Hangs a soldering tool on the lower end of a robot's turning shaft, so that it comes back to the same height and angle after removal.

- Datum: the iron's tip, on the shaft's axis. Heights are above the tip.
- Shaft: 15 mm, ending at 166. A keyway in its right side, 4.04 wide, is open below and closed at 182; its floor is 4.3 from the axis.
- Tool: an upright arc plate, 8 thick, its rear face 28 behind the axis. Its band is 30 wide, on a 146 radius about the tip. The rear face has a curved groove, 10 wide and 1.5 deep, on that radius. Two M5 screws come through from the front, 3° each side of upright, with 8 to 9 mm of length left behind the plate.
- Loads: 1.2 N m of turning; 125 N sideways at the tip if it is caught.
- Fitted and removed from one side with a hex key.
- 150 a year.

A caught tip bends the joint with 125 x 180 = 22.5 N m. A split clamp 32 mm long grips the shaft's last 30 mm: 6 x 22,500 / (15 x 30²) = 10 MPa at the edges, which aluminium bears easily. It is milled from 6061 and anodised.

The 1.5 mm slit opens to the front, and two M4 screws close it, 18 mm apart, with their heads sunk in the left side. A 4 mm pin pressed in from the right enters the keyway. It sets the angle, and at the keyway's closed end it sets the height, so refitting needs no measuring.

Behind the arc plate hangs an 8 mm tab with two M5 threads. A curved tongue on it, 9.96 mm wide and 1.3 mm high, fits the plate's groove. The tongue keeps the arc centred on the tip, which the screws in their clearance couldn't do.

CAD program (OpenSCAD, mm):

```openscad
// Shaft clamp.

$fn = 96;
eps = 0.01;

CLEAR_4 = 4.5;
TIGHT_4 = 4 - 0.02;  // seat for a pressed dowel
SHAFT_D = 15;
CLAMP_W = 25;
CLAMP_FRONT = -17;
CLAMP_Z = [164, 196];
SLIT = 1.5;
PINCH_SCREWS = [for (z = [171, 189]) [-CLAMP_W / 2, -12, z]];
KEY_PIN = [CLAMP_W / 2, 0, 180];
ARC_R = 146;
ARC_Y = [20, 28];
HANGER_ANGLES = [-3, 3];
TONGUE_W = 9.96;
TONGUE_H = 1.3;
TONGUE_ANGLE = 4.6;

low = CLAMP_Z[0];
high = CLAMP_Z[1];
back = ARC_Y[1];

// Across and up, at this angle from upright.
function polar(radius, angle) = [radius * sin(angle), radius * cos(angle)];

// A hole from the origin up along z; sink: the diameter of a 90 degree mouth.
module drill(d, depth, sink = 0) {
    translate([0, 0, -eps])
        cylinder(d = d, h = depth + eps);
    if (sink > 0)
        translate([0, 0, -eps])
            cylinder(d1 = sink + 2 * eps, d2 = d, h = (sink - d) / 2 + eps);
}

// A curved strip on the arc's radius, between two angles from upright.
module arc_band(width, ys, half_angle, steps = 24) {
    angles = [for (i = [0 : steps]) half_angle * (2 * i / steps - 1)];
    translate([0, ys[1], 0])
        rotate([90, 0, 0])
            linear_extrude(height = ys[1] - ys[0])
                polygon(concat(
                    [for (a = angles) polar(ARC_R + width / 2, a)],
                    [for (a = angles) polar(ARC_R - width / 2, -a)]
                ));
}

module body() {
    rotate([90, 0, 90])
        linear_extrude(height = CLAMP_W, center = true)
            polygon([
                [CLAMP_FRONT, low], [back, low],
                [back, ARC_R - 9], [back + 8, ARC_R - 9],
                [back + 8, high], [CLAMP_FRONT, high]
            ]);
}

difference() {
    union() {
        body();
        arc_band(TONGUE_W, [back - TONGUE_H, back + eps], TONGUE_ANGLE);
    }

    translate([0, 0, high])
        rotate([180, 0, 0])
            drill(SHAFT_D, high - low + eps, sink = SHAFT_D + 1);

    translate([-SLIT / 2, CLAMP_FRONT - eps, low - eps])
        cube([SLIT, -CLAMP_FRONT + eps, high - low + 2 * eps]);

    for (spot = PINCH_SCREWS)
        translate(spot)
            rotate([0, 90, 0]) {
                drill(4, CLAMP_W + eps);
                drill(CLEAR_4, CLAMP_W / 2);
                drill(7.5, 4);
            }

    translate(KEY_PIN)
        rotate([0, -90, 0])
            drill(TIGHT_4, CLAMP_W / 2, sink = 4.6);

    for (a = HANGER_ANGLES)
        translate([polar(ARC_R, a)[0], back + 8, polar(ARC_R, a)[1]])
            rotate([90, 0, 0])
                drill(5, 8 + TONGUE_H + eps);
}
```
